In a getter pump, a hot deck plate with six getter stacks stands 13 mm above a cooler frame on three of these, placed at 38 mm radius and 120° apart. Deck and frame are 2 mm thick with countersunk holes for vented M2.5 × 6 screws that reach 4.3 mm beyond the plate. Close by under the deck are the edge of a wire hole, 3.5 mm from the post's axis towards the pump's centre, and a nut whose corner comes within 4.7 mm on the other side. The loaded deck weighs about 0.6 kg; with the pump on its side that gives up to 4 N along a post. Little heat should pass down to the frame. The place is in ultra-high vacuum, is baked at 450 °C, and needs 600 pieces a year.

Heat matters more here than the 4 N load, so the post should be thin and of a poorly conducting metal. 316L conducts about 20 W/m K. Three solid 5 mm posts, 13 mm long, would pass 20 × 59e-6 / 0.013 = 0.09 W/K, or 9 W for each 100 K between deck and frame. Twice the diameter would pass four times as much and would run into the wire hole.

At 5 mm the post leaves 1 mm to that hole and 1.25 mm of wall outside the M2.5 thread. It is turned from bar and faced to length, so that three equal posts keep the deck level. The hole is drilled through and tapped from both ends, which leaves 4.4 mm between the screw tips and no blind bottoms to clean.

The model, in CadQuery:

```python
"""Post."""

import cadquery as cq

SCREWS = {2: (0.4, 2.4, 3.8, 4.6, 1.9), 2.5: (0.45, 2.9, 4.7, 5.6, 2.8), 3: (0.5, 3.4, 5.5, 6.4, 3.1)}
POST_M = 2.5
TAP_DEPTH = 6
POST_D = 5
POST_H = 13

result = (
    cq.Workplane("XY")
    .circle(POST_D / 2)
    .circle((POST_M - SCREWS[POST_M][0]) / 2)
    .extrude(POST_H)
    .faces(">Z")
    .workplane(origin=(0, 0, POST_H))
    .hole(POST_M, TAP_DEPTH)
    .faces("<Z")
    .workplane(origin=(0, 0, 0))
    .hole(POST_M, TAP_DEPTH)
)
```
